A robot's equipment box, about 70 kg with its mast and cameras, stands across the deck on two identical cross members, twenty a year, outdoors and under jolts of 1 g fore and aft, or 350 N each. With the mast down, as it is whenever the robot drives fast, the centre of mass lies about 430 mm above the box's floor; the floor bolts of the two members are 272 mm apart. Heights count from the deck, widths from the centre line and lengths from the line of the posts towards the box's middle. Below are two posts at ±158 and two slotted rails at ±114, all 19 mm high and on the posts' line, and fenders 38 mm high from ±223 outward with M8 threads at ±276, 25 mm behind that line; above, the box's floor lies at 85 mm and is 626 mm wide, with M8 bolts coming down at ±287, 44 mm ahead of the line, and at one member the tip of another M8 bolt at 11, 43.

Three levels have to be joined: posts and rails, fenders, and box floor. One sheet does it, laser cut from 3.04 mm S235, bent and powder coated.

An upright web stands 20 mm ahead of the posts' line, over the full 626 mm. Its middle reaches down to a foot 344 mm wide on posts and rails, and its ends stop higher, on feet for the fenders. The feet turn one way and the 42 mm top flange the other, so every foot screw can be driven straight down while the floor is off.

Fore-and-aft jolts bend the web. With top and bottom held, 350 N over 66 mm gives 350 × 66 / 2 = 11,550 N mm, and 6 × 11,550 / (344 × 3.04²) = 22 MPa.

The same jolt tips the box, and that loads the flange far more. It lifts one member's floor bolts with 700 × 430 / 272 = 1,107 N, or 553 N each, if the help of the weight is left out. Each bolt pulls 21 mm from the web on a strip of flange about 42 mm wide: 6 × 553 × 21 / (42 × 3.04²) = 180 MPa. S235 yields at 235 MPa, so this decides the gauge.

The flange holds M8 self-clinching nuts, as its underside is hard to reach later. Both members get the 11 mm hole for the bolt tip, which keeps them interchangeable.

The part in FreeCAD (millimetres):

```python
"""Box support. The deck lies at z = 312 and the posts' line at y = -20; y runs towards the box's middle."""

import math
import FreeCAD as App
import Part
from FreeCAD import Vector

GAUGE_11 = 3.04
CLEAR = {3: 3.4, 4: 4.5, 5: 5.5, 6: 6.6, 8: 9, 10: 11, 16: 17}  # holes for screws
CLINCH = {4: (5.4, 7.9, 2), 5: (6.4, 8.7, 2), 6: (8.7, 11, 4), 8: (10.5, 12.7, 5.5)}  # self-clinching nuts: hole, body, height
DECK_Z = 312
FENDER_Z = 350
VALLEY_X = 185
FENDER_X = 349
SKIRT_X = 381
RAIL_X = 114
RAIL_H = 19
POST_X = 158
BASE_Z = 397
BASE_X = 313
FLANGE_X = 287
SUPPORT_Y, SUPPORT_FOOT, SUPPORT_BOLT, SUPPORT_RAIL, SUPPORT_TOP = (-215, 105), (237, 78), (276, -45), -20, [(x, 24) for x in (-FLANGE_X, FLANGE_X)]
COLUMN_OFF = 9  # the mast's foot stands so far to one side
FOOT_BOLTS = [(x, y) for x in (-50, 50) for y in (-75, 75)]


def turned(points, angle):
    c, s = math.cos(math.radians(angle)), math.sin(math.radians(angle))
    return [(x * c - y * s, x * s + y * c) for x, y in points]


def bore(d, low, high, at):
    return [Part.makeCylinder(d / 2, high - low, Vector(x, y, low)) for x, y in at]


def fold(path, t, span):
    """Sheet with one square bend. path: three (y, z) corners of one face, the metal on its right; span: extent along x."""
    a, b, c = [Vector(span[0], y, z) for y, z in path]
    u, v = (b - a).normalize(), (c - b).normalize()
    right_u, right_v = Vector(0, u.z, -u.y), Vector(0, v.z, -v.y)
    a2, b2, c2 = a + right_u * t, b + (right_u + right_v) * t, c + right_v * t
    face_r, back_r = (t, 2 * t) if u.cross(v).x > 0 else (2 * t, t)

    def bend(corner, r):
        start, end = corner - u * r, corner + v * r
        middle = corner + (v - u) * (r * (1 - math.sqrt(0.5)))
        return start, middle, end

    start, middle, end = bend(b, face_r)
    start2, middle2, end2 = bend(b2, back_r)
    profile = Part.Wire([
        Part.makeLine(a, start),
        Part.Arc(start, middle, end).toShape(),
        Part.makeLine(end, c),
        Part.makeLine(c, c2),
        Part.makeLine(c2, end2),
        Part.Arc(end2, middle2, start2).toShape(),
        Part.makeLine(start2, a2),
        Part.makeLine(a2, a),
    ])
    return Part.Face(profile).extrude(Vector(span[1] - span[0], 0, 0))


FENDER = [(VALLEY_X, DECK_Z), (VALLEY_X + FENDER_Z - DECK_Z, FENDER_Z), (FENDER_X, FENDER_Z), (SKIRT_X, FENDER_Z - SKIRT_X + FENDER_X)]
SUPPORT_FEET = [(s * SUPPORT_BOLT[0], SUPPORT_BOLT[1]) for s in (-1, 1)]
SUPPORT_RAILS, SUPPORT_POSTS = ([(s * x, SUPPORT_RAIL) for s in (-1, 1)] for x in (RAIL_X, POST_X))
FOOT_HOLES = turned([(x, y - COLUMN_OFF) for x, y in FOOT_BOLTS], 45)


def make_box_support():  # a cross member that sits on two posts, both rails and both fenders
    t, (foot_x, foot_l), rail, neck = GAUGE_11, SUPPORT_FOOT, DECK_Z + RAIL_H, FENDER_Z + 12
    support = fold([(0, neck), (0, BASE_Z), (42, BASE_Z)], t, (-BASE_X, BASE_X))
    pieces = []
    for span in ((-BASE_X, -foot_x), (foot_x, BASE_X)):
        pieces.append(fold([(-foot_l, FENDER_Z + t), (0, FENDER_Z + t), (0, neck)], t, span))
    pieces.append(fold([(-36, rail + t), (0, rail + t), (0, rail + 9)], t, (-POST_X - 14, POST_X + 14)))
    web = [(-VALLEY_X - 10, rail + 9), (VALLEY_X + 10, rail + 9), (FENDER[1][0], neck), (-FENDER[1][0], neck)]
    outline = Part.makePolygon([Vector(x, 0, z) for x, z in web + web[:1]])
    pieces.append(Part.Face(outline).extrude(Vector(0, t, 0)))
    support = support.multiFuse(pieces).removeSplitter()

    holes = bore(CLEAR[8], rail, FENDER_Z + t, SUPPORT_FEET + SUPPORT_RAILS + SUPPORT_POSTS)
    holes += bore(CLINCH[8][0], BASE_Z - t, BASE_Z, SUPPORT_TOP)
    holes += bore(CLEAR[10], BASE_Z - t, BASE_Z, [(-FOOT_HOLES[-1][0], SUPPORT_Y[1] - FOOT_HOLES[-1][1])])  # room for the tip of one of the mast's foot bolts
    return support.cut(holes).removeSplitter()


result = make_box_support()
Part.show(result)
```
